A robot's wrist head swings between two cheeks. This part closes the head's far side, carries a small gearbox inside it and gives the head its second journal.

Take z along the swing axis from the head's middle. The head has a 100 mm bore that ends at a shoulder at z = 52.5, inside a 129 mm recess; its end face is at 60.5. On the shoulder are six M5 threads on a 112 mm circle, and a 4 mm pin at radius 57, 30 degrees from one of them. The gearbox's face is at z = 30: pilot 20 mm, four M4 on a 30 mm circle and, midway between two of them at radius 16, a 4 mm hole for a pin. Its shaft, up to 17 mm thick, comes out along the axis. Its second shaft must point down the head's neck, which puts that hole 120 degrees clockwise from the head's pin, seen from the journal's end. The journal takes a 50 mm bearing from z = 62 to 69.

The journal carries up to 6 kN when the robot's rail accelerates. Ten a year are needed.

Spigot, journal and gearbox pilot must share one axis, and everything but the screw holes is round. So it is turned from a 6061 billet, with the holes made afterwards on the mill and in a jig.

A spigot 5 mm long, 0.02 mm under the head's bore, centres the cap. The 128 mm flange is 8 mm thick and ends level with the head. Its six M5 heads are sunk 5 mm, so none stands out toward the cheek. The journal is 0.01 mm over the bearing's bore for a press fit, and the 54 mm shoulder beside it ends 0.5 mm short of the inner ring.

The middle is bored to 41 mm, down to a 10 mm web that carries the gearbox. That width lets the M4 heads and their key in, and leaves 4.5 mm of wall under the bearing. The 20 mm pilot runs through the web and lets the shaft out. One pin clocks the gearbox, another the cap.

The model, in CadQuery:

```python
"""Head cap."""

import math
import cadquery as cq

CLEAR = {3: 3.4, 4: 4.5, 5: 5.5, 6: 6.6, 8: 9, 10: 11, 12: 13.5, 14: 15.5}
SINK = {4: 8, 5: 10, 6: 11, 8: 14, 10: 17, 12: 19, 14: 22}  # counterbores
LEAD_IN = 0.5
PILOT_PLAY = 0.02
BEARING_PRESS = 0.01
DOWEL_PRESS = 0.03
B6810 = (50, 65, 7)
ANGLE_AXIS = 30
ANGLE_PILOT = 20
ANGLE_CIRCLE = 30
WRIST_DOWEL, ANGLE_DOWEL_R = 4, 16  # the diamond pin that aims the gearbox: diameter, distance from the axis
CHEEK_IN = 62
HEAD_HALF = 60.5
HEAD_BORE = 50
CAP_R, CAP_T, CAP_CIRCLE, CAP_JOURNAL, CAP_WEB, CAP_RECESS = 64, 8, 112, B6810[0] + BEARING_PRESS, 10, 41


def pilot(d):
    """The diameter of a spigot for that bore."""
    return d - PILOT_PLAY


CAP_DOWEL_ANGLE = math.radians(30)
CAP_DOWEL_R = CAP_CIRCLE / 2 + 1
CAP_DOWEL = (CAP_DOWEL_R * math.cos(CAP_DOWEL_ANGLE), CAP_DOWEL_R * math.sin(CAP_DOWEL_ANGLE))


def cap_profile():
    """The head cap's outside as (radius, z), from the gearbox's face to the journal's end."""
    rim, spigot, c = HEAD_HALF - CAP_T, pilot(2 * HEAD_BORE) / 2, LEAD_IN
    return [(28, ANGLE_AXIS), (28, rim - 5), (spigot - c, rim - 5), (spigot, rim - 5 + c), (spigot, rim), (CAP_R, rim), (CAP_R, HEAD_HALF),
            (27, HEAD_HALF), (27, CHEEK_IN - 0.5), (CAP_JOURNAL / 2, CHEEK_IN - 0.5), (CAP_JOURNAL / 2, CHEEK_IN + 7 - c), (CAP_JOURNAL / 2 - c, CHEEK_IN + 7)]


# the recess and the gearbox's pilot bore, from the journal's end down
bore_profile = [
    (CAP_RECESS / 2, CHEEK_IN + 7),
    (CAP_RECESS / 2, ANGLE_AXIS + CAP_WEB),
    (ANGLE_PILOT / 2, ANGLE_AXIS + CAP_WEB),
    (ANGLE_PILOT / 2, ANGLE_AXIS),
]

web = cq.Workplane("XY", origin=(0, 0, ANGLE_AXIS + CAP_WEB))
flange = cq.Workplane("XY", origin=(0, 0, HEAD_HALF))

cap = (
    cq.Workplane("XZ")
    .polyline(cap_profile() + bore_profile)
    .close()
    .revolve(360, (0, 0, 0), (0, 1, 0))
)

# gearbox screws and dowel
cap = (
    cap.copyWorkplane(web)
    .polarArray(ANGLE_CIRCLE / 2, 45, 360, 4)
    .hole(CLEAR[4], CAP_WEB)
    .pushPoints([(0, -ANGLE_DOWEL_R)])
    .hole(WRIST_DOWEL - DOWEL_PRESS, CAP_WEB)
)

# head dowel and screws
cap = (
    cap.copyWorkplane(flange)
    .pushPoints([CAP_DOWEL])
    .hole(WRIST_DOWEL, CAP_T)
    .polarArray(CAP_CIRCLE / 2, 0, 360, 6)
    .cboreHole(CLEAR[5], SINK[5], 5, CAP_T)
)

result = cap
```
